Three wires, each 1.4 mm across and lying side by side at 1.45 mm pitch, leave a servo's case through a notch 6.6 mm wide and 4 high in a 1.7 mm wall, and this part has to seal them against dust and stop a tug from reaching the solder joints. The notch is open at the top until the next case section closes it, so the part is laid in from there. Outside, nothing may stand more than 1.9 mm above the notch's centre, or the servo won't tilt into its chassis; inside, a circuit board begins 1.4 mm behind the wall and the floor is 3.1 mm below the centre; 20,000 a year.

Sealing and gripping both come from squeeze, so the part is moulded in NBR. Its neck is 7.1 x 4.5 mm, half a millimetre over the notch each way, and closing the case presses it on to the wires. Their slot is 4.2 x 1.3 mm, slightly under the wires' own size, so they are held even before that.

A flange on each side of the wall, 0.9 mm thick and 8.2 wide, keeps the bush from being pulled through. The inner one is 5.2 mm high and stays short of board and floor. The outer one is only 3.4 high, 1.7 above centre, because of the chassis, so it grips the wall at its two sides only.

A tapered tail runs 2 mm further out and spreads the bend where the wires leave. The mould lays the bush on its side, and a side core forms the slot.

CAD program (build123d, mm):

```python
"""Cable bush. Drawn free, along X, with the case's outer face at x = 0. Closing the case squeezes the neck's wall by a fifth, on to the lead."""

from build123d import *

CUT = Mode.SUBTRACT
LENGTH = 41
TRAY = (37.6, 17.6)
BUSH_NOTCH, BUSH_SQUEEZE, BUSH_FLANGES, BUSH_FLANGE_T = (6.6, 4), 0.25, ((8.2, 3.4), (8.2, 5.2)), 0.9  # flanges: outside, inside
BUSH_NECK = [size + 2 * BUSH_SQUEEZE for size in BUSH_NOTCH]
BUSH_TAIL, BUSH_TAIL_L = ((6.6, 3.2), (6.1, 2.8)), 2
BUSH_NECK_L = (LENGTH - TRAY[0]) / 2
WIRE_D = 1.4
WIRE_PITCH = 1.45
WIRE_GRIP = 0.1
BUSH_SLOT = (2 * WIRE_PITCH + WIRE_D - WIRE_GRIP, WIRE_D - WIRE_GRIP)

with BuildPart() as bush:
    for x, size, thickness in ((-BUSH_FLANGE_T, BUSH_FLANGES[0], BUSH_FLANGE_T), (0, BUSH_NECK, BUSH_NECK_L), (BUSH_NECK_L, BUSH_FLANGES[1], BUSH_FLANGE_T)):
        with BuildSketch(Plane.YZ.offset(x)):
            RectangleRounded(*size, 0.5)
        extrude(amount=thickness)
    for x, size in zip((-BUSH_FLANGE_T, -BUSH_FLANGE_T - BUSH_TAIL_L), BUSH_TAIL):
        with BuildSketch(Plane.YZ.offset(x)):
            RectangleRounded(*size, 1)
    loft()
    with BuildSketch(Plane.YZ):
        SlotOverall(*BUSH_SLOT)
    extrude(amount=2 * BUSH_TAIL_L, both=True, mode=CUT)

result = bush.part
```
